- Carries a cold reservoir on a steel deck and insulates its floor.
- Datum: the middle of the reservoir's floor, x to the right and y to the front.
- Reservoir: 170 mm in x, 190 mm in y, with all edges rounded at 25 mm. Its floor is held 5 mm above the deck by straps.
- Two hose spigots stand out of the floor, with round flanges 1.8 mm thick: 33 mm across at (−19, 0) and 26 mm across at (42, −39). The spigots go down through 32 mm holes in the deck, and their hoses start just below it.
- A foam band stands on the deck round the reservoir's outline.
- Load: the filled reservoir, about 3.2 kg, and the pull of the straps.
- Coolant down to −5 °C in a room at 25 °C and 50 % humidity (dew point 13.9 °C). Dew is unwanted.
- 2,000 a year.

Closed-cell foam both insulates and carries the weight. The reservoir's weight presses on it with only 31 N / 19,200 mm² = 1.6 kPa. The sheet is 6 mm thick and squeezed to 5 mm, so the straps always have something to pull against.

The pad measures 134 × 154 mm, not the full 170 × 190 mm. At its edge the rounded reservoir has already risen by 1 mm, so the foam there just touches. Any more would lie loose.

Two holes of 33 and 26 mm let the spigots' flanges through. With holes for the spigots' necks alone, the flanges would press 1.8 mm deeper into the foam than the floor does.

The pad alone doesn't keep dew away. With an assumed 0.036 W/mK and 8 W/m²K to the air, the underside would be at 25 − 30 × 0.125 / 0.264 = 10.8 °C, 3.1 °C below the dew point. So the deck's designer is asked for a layer of self-adhesive closed-cell foam, 3 mm thick, under the deck, which gives 25 − 30 × 0.125 / 0.347 = 14.2 °C, just above the dew point. No thicker layer fits, as a valve's coil hangs 3.5 mm below the deck. The layer measures 170 × 160 mm, from y = −95 to y = 65, where the deck meets the condenser's warm shroud. Three cable-tie mounts that hang from the deck there are stuck to the layer instead, once the deck is in. The wider steel deck brings in some heat from around, so this is to be tested.

The spigots are bare between their flanges and their hoses' foam, and would be wet if the room's air reached them. So the layer is to have holes of only 12 mm, close round the spigots' tails, and the hoses' designer is asked to have the hoses' foam pushed up and glued to it. The air shut in round the spigots then holds only 4 cm³ × 0.0115 mg/cm³ = 0.05 mg of water. A leak would let in more, so the test must cover these joints too.

The pad is flat and cut on a steel-rule die.

The model, in build123d:

```python
"""Tank pad. Insulates the reservoir's floor. z = 0 is on the deck, 5 mm below that floor"""

from math import radians, tan
from build123d import *

DECK_Z = 283
FILL_AT = (-19, 315)
TANK = (170, 190, 110)
FOAM = 6
PAD_SQUEEZE = 1
TANK_Y, TANK_Z = FILL_AT[1], DECK_Z + FOAM - PAD_SQUEEZE
NECK_D = 48
SPIGOTS = [FILL_AT, (42, 276)]
SPIGOT_HOLES = (25, 18)
WELD_LAND = 4
LEVEL_X = 50
LEVEL_LOW_Z = 324
LEVEL_TOP_Y = 350
LEVEL_D = 6
FRONT = (0, 1, 0)
UP = (0, 0, 1)
DOWN = (0, 0, -1)
CUT = Mode.SUBTRACT


def rounds(plane, points, d, depth, mode=Mode.ADD, taper=0):
    """Round bosses or holes from a plane."""
    pin = revolved([(0, 0), (d / 2, 0), (d / 2 - abs(depth) * tan(radians(taper)), depth), (0, depth)])
    add([plane.location * Pos(at) * pin for at in points], mode=mode)


def pad(plane, at, size, depth, mode=Mode.ADD, radius=0, taper=0):
    """A rectangular pad or window from a plane."""
    with BuildPart(mode=Mode.PRIVATE) as block:
        with BuildSketch():
            RectangleRounded(*size, radius) if radius else Rectangle(*size)
        extrude(amount=depth)
        if taper:
            draft(block.faces().filter_by(Axis.Z, reverse=True), Plane.XY, taper if depth > 0 else -taper)
    add(plane.location * Pos(at) * block.part, mode=mode)


def turned(outline, place=Location(), mode=Mode.ADD):
    """An outline of (radius, z), revolved."""
    with BuildPart(mode=Mode.PRIVATE) as body:
        with BuildSketch(Plane.XZ):
            Polygon(*outline, align=None)
        revolve(axis=Axis.Z)
    add(place * body.part, mode=mode)


def revolved(outline):
    with BuildPart() as piece:
        turned(outline)
    return piece.part


TANK_HOLES = [*[((x, y - TANK_Y, 0), DOWN, d) for (x, y), d in zip(SPIGOTS, SPIGOT_HOLES)],  # place, way out, diameter
              ((LEVEL_X, LEVEL_TOP_Y - TANK_Y, TANK[2]), UP, LEVEL_D), ((LEVEL_X, TANK[1] / 2, LEVEL_LOW_Z - TANK_Z), FRONT, LEVEL_D),
              ((FILL_AT[0], NECK_D / 2, TANK[2] + 7), FRONT, 1.5)]  # the reservoir's breather

with BuildPart() as mat:
    pad(Plane.XY, (0, 0), (TANK[0] - 36, TANK[1] - 36), FOAM, radius=8)
    for (x, y, _), _, d in TANK_HOLES[:2]:
        rounds(Plane.XY, [(x, y)], d + 2 * WELD_LAND, FOAM, CUT)

result = mat.part
```
